In an automated dosing cabinet, one of these vessels supplies diluent to a syringe pump and a second collects waste, so 80 are needed a year. Each holds one litre and takes a vented GL45 screw cap whose skirt is 20.6 mm deep and whose liner seals on the rim; the supply cap's dip tube ends 215 mm below that rim and should reach nearly to the bottom. The two stand upright in a pan at 175 mm centres, hold water, ethanol or standard solutions that must not be contaminated, and are washed and autoclaved at 121 °C.

Clean contents and repeated autoclaving point to borosilicate glass 3.3, which gives off very little and expands little when heated. The bottle is formed from tube on a glass lathe and annealed; 80 a year would not pay for a mould.

- **Body:** 101 mm outside with a 3 mm wall. One litre fills it to about 144 mm, just below the shoulder at 150, so the shoulder stays free as headspace. At 175 mm centres, 74 mm is left between the bottles for a hand.
- **Height:** 225 mm, which leaves the dip tube 7 mm above the inside of the 3 mm base.
- **Heel:** rounded 8 mm outside and 5 inside, which keeps the wall at 3 mm round the corner. Even glass heats and cools with less stress.
- **Neck:** 45 mm outside for the GL45 thread and straight for 27 mm, longer than the cap's skirt. Its 30 mm bore leaves a rim 7.5 mm wide for the liner.

CAD program (CadQuery, mm):

```python
"""Bottle."""

import cadquery as cq

# 1000 ml, GL45 neck
outside = (
    cq.Workplane("XZ")
    .moveTo(0, 0)
    .lineTo(42.5, 0)
    .tangentArcPoint((50.5, 8), relative=False)
    .lineTo(50.5, 150)
    .threePointArc((43, 178), (22.5, 198))
    .lineTo(22.5, 225)
    .lineTo(0, 225)
    .close()
    .revolve(360, (0, 0, 0), (0, 1, 0))
)

room = (
    cq.Workplane("XZ")
    .moveTo(0, 3)
    .lineTo(42.5, 3)
    .tangentArcPoint((47.5, 8), relative=False)
    .lineTo(47.5, 150)
    .threePointArc((40.3, 176.5), (19, 196.5))
    .lineTo(15, 204)
    .lineTo(15, 225)
    .lineTo(0, 225)
    .close()
    .revolve(360, (0, 0, 0), (0, 1, 0))
)

result = outside.cut(room)
```
